On top of a vehicle's post, a navigation scanner needs a cover that protects it from above and from the sides but lets it see forward and backward. It stands on a stainless floor plate 3 mm thick, 172 mm long and 196 wide, to which the cover is fixed. Measured from the floor plate's front edge and underside, the scanner's axis is at 122 mm, and the scanner reaches from 6 to 76 mm up, with its window between 41 and 68. The cover carries no load and is wiped daily in a dust-free workshop. Twenty are needed a year.

Open ends and closed sides call for a folded tunnel: one sheet of 2 mm stainless 304 with four bends, welded to the floor plate's side edges.

Outside it is 200 mm wide, so its walls just embrace the 196 mm plate. They rise 35 mm upright and then lean inward to a roof 148 wide and 112 up. Between scanner and roof, 34 mm stays free.

At window height the walls are about 91 mm from the axis. The scanner therefore sees roughly 37° to each side ahead, and more behind, where the opening is closer.

Each leaning wall has five slanted slots, 60 × 7 mm. The ends of the upper part are cut back, 12 mm at the front and 6 at the rear. All of this is cut in the flat sheet before bending.

The model, in CadQuery:

```python
"""Hood, drawn where it sits on the vehicle: the floor plate's front edge is at x = 1593, its underside at z = 1645, its middle at y = 0."""

import math

import cadquery as cq

AFT = (1, 0, 0)
SIDES = (-1, 1)
SKIN = 2
HOOD_X = (1593, 1765)
HOOD_Y = (100, 74)
HOOD_Z = (1645, 1680, 1757)
HOOD_SLOTS = [1648 + 19.5 * k for k in range(5)]

(wide, narrow), (low, knee, top) = HOOD_Y, HOOD_Z
length = HOOD_X[1] - HOOD_X[0]


def section(bottom):
    """Closed outline of the hood's outer face, down to the given height."""
    return (
        cq.Workplane("YZ", origin=(HOOD_X[0], 0, 0))
        .polyline([(wide, bottom), (wide, knee), (narrow, top), (-narrow, top), (-wide, knee), (-wide, bottom)])
        .close()
    )


# Bent sheet, open at the bottom and at both ends
outer = section(low).extrude(length).edges("|X and (not <Z)").fillet(2 * SKIN)
inner = section(low - SKIN).offset2D(-SKIN, "intersection").extrude(length).edges("|X and (not <Z)").fillet(SKIN)
hood = outer.cut(inner)

# Slots and slanted ends of the sloping sides
slope = math.hypot(narrow - wide, top - knee)
for s in SIDES:
    side = cq.Plane(origin=(0, s * wide, knee), xDir=AFT, normal=(0, knee - top, s * (narrow - wide)))
    slots = (
        cq.Workplane(side)
        .pushPoints([(x, 37) for x in HOOD_SLOTS])
        .slot2D(60, 7, 113)
        .extrude(2 * SKIN, both=True)
    )
    hood = hood.cut(slots)
    for x, back in zip(HOOD_X, (12, -6)):
        end = (
            cq.Workplane(side)
            .polyline([(x, 3), (x + back, slope - 5), (x + back, slope + 5), (x, slope + 5)])
            .close()
            .extrude(2 * SKIN, both=True)
        )
        hood = hood.cut(end)

# Top set back at both ends
for x, back in zip(HOOD_X, (12, -6)):
    hood = hood.cut(cq.Workplane(origin=(x + back / 2, 0, top - 2)).box(abs(back), 2 * wide, 4))

result = hood
```
